Two posts hold up the rear corners of a towing robot's body, so we need 60 a year. Heights count from the top of the deck, which is 8 mm steel. The deck has a 9 mm hole on the post's axis, and a 3.5 mm hole 11.5 mm from that axis in both directions, to stop the post turning.

Two rails, 30 mm wide and deep, meet the post's inner faces. Their tops lie at 542 mm, level with the post's, and a cover rests on all of them. Sheet panels and door strips lie against the two outer faces, 15 mm from the axis. M5 screws hold them on the faces' centre lines, at heights between 24 and 524 mm that may still change.

When somebody leans on the body, each post takes about 38 N sideways at its top. Expect splashes and condensation.

The screw heights may still change, so I want a post that takes a nut anywhere along its face. Slotted 30 × 30 aluminium profile does that on all four sides. It fits the 15 mm from axis to panel, and matches the rails. Anodised stock needs no coating. A welded steel tube would need every thread placed in advance.

The post is sawn to 542 mm. Its 6.8 mm core is the right size for an M8 thread, so the foot is tapped 26 mm deep and one screw from below holds it. The lean gives 38 N × 542 mm = 21 Nm at the foot. Over the 15 mm from the axis to the edge that is 1.4 kN in the screw, which M8 takes easily.

One screw alone would let the post turn. The profile has 3.6 mm holes in its corners, 11.5 mm from the axis both ways, and a pin from the deck enters one of them. Nothing else is machined.

The model, in build123d:

```python
"""Rear upright."""

from build123d import *

TOP_Z = 740
PROFILE, SLOT, LIP, SLOT_DEPTH, CORE = 30, 8.2, 2.2, 9, 6.8  # 30 series profile, slot 8
FOOT_TAP = 26
PIN_HOLE = 3.6
PIN_HOLE_AT = 11.5
DECK_Z, DECK_T = 190, 8
DECK_TOP = DECK_Z + DECK_T
LEAD_IN = 0.5
UP = (0, 0, 1)
DOWN = (0, 0, -1)
LEFT = (1, 0, 0)
AFT = (0, 1, 0)
SIDES = (1, -1)
CUT = Mode.SUBTRACT


def outline(corners):
    """A polygon whose corners (x, y, radius) are rounded."""
    with BuildSketch() as sketch:
        Polygon(*[c[:2] for c in corners], align=None)
        for x, y, radius in (c for c in corners if len(c) == 3):
            fillet(sketch.vertices().sort_by_distance((x, y, 0))[0], radius)
    return sketch.sketch


def both_sides(half):
    """The corners of a shape that is symmetric about x = 0."""
    return [*half, *[(-c[0], *c[1:]) for c in reversed(half)]]


def frame(origin, z=UP, x=None):
    """A place whose z points the given way."""
    return Location(Plane(origin, x_dir=x or (AFT if z[0] else LEFT), z_dir=z))


def holes(places, d, depth=None, lead_in=False):
    with Locations(*places):
        if lead_in:
            CounterSinkHole(d / 2, d / 2 + LEAD_IN, depth, 90)
        elif depth:
            Cylinder(d / 2, depth, align=(Align.CENTER, Align.CENTER, Align.MAX), mode=CUT)
        else:
            Hole(d / 2)


def circles(spots, d):
    with Locations(*spots):
        Circle(d / 2, mode=CUT)


def mirrored(spots):
    return [(s * x, y) for x, y in spots for s in SIDES]


def slot_section():
    """The slot that opens toward +y, about the profile's axis."""
    half = PROFILE / 2
    return outline(both_sides([(SLOT / 2, half), (SLOT / 2, half - LIP, 0.5), (8.25, half - LIP, 0.5), (8.25, half - 4.8, 0.5), (4, half - SLOT_DEPTH, 0.5)]))


def profile_section():
    with BuildSketch() as section:
        RectangleRounded(PROFILE, PROFILE, 2)
        for turn in (0, 90, 180, 270):
            add(slot_section(), rotation=turn, mode=CUT)
        circles([(0, 0)], CORE)
        circles(mirrored([(PIN_HOLE_AT, s * PIN_HOLE_AT) for s in SIDES]), PIN_HOLE)
    return section.sketch


with BuildPart() as upright:
    extrude(profile_section(), TOP_Z - DECK_TOP)
    holes([frame((0, 0, 0), DOWN)], 8, FOOT_TAP)

result = upright.part
```
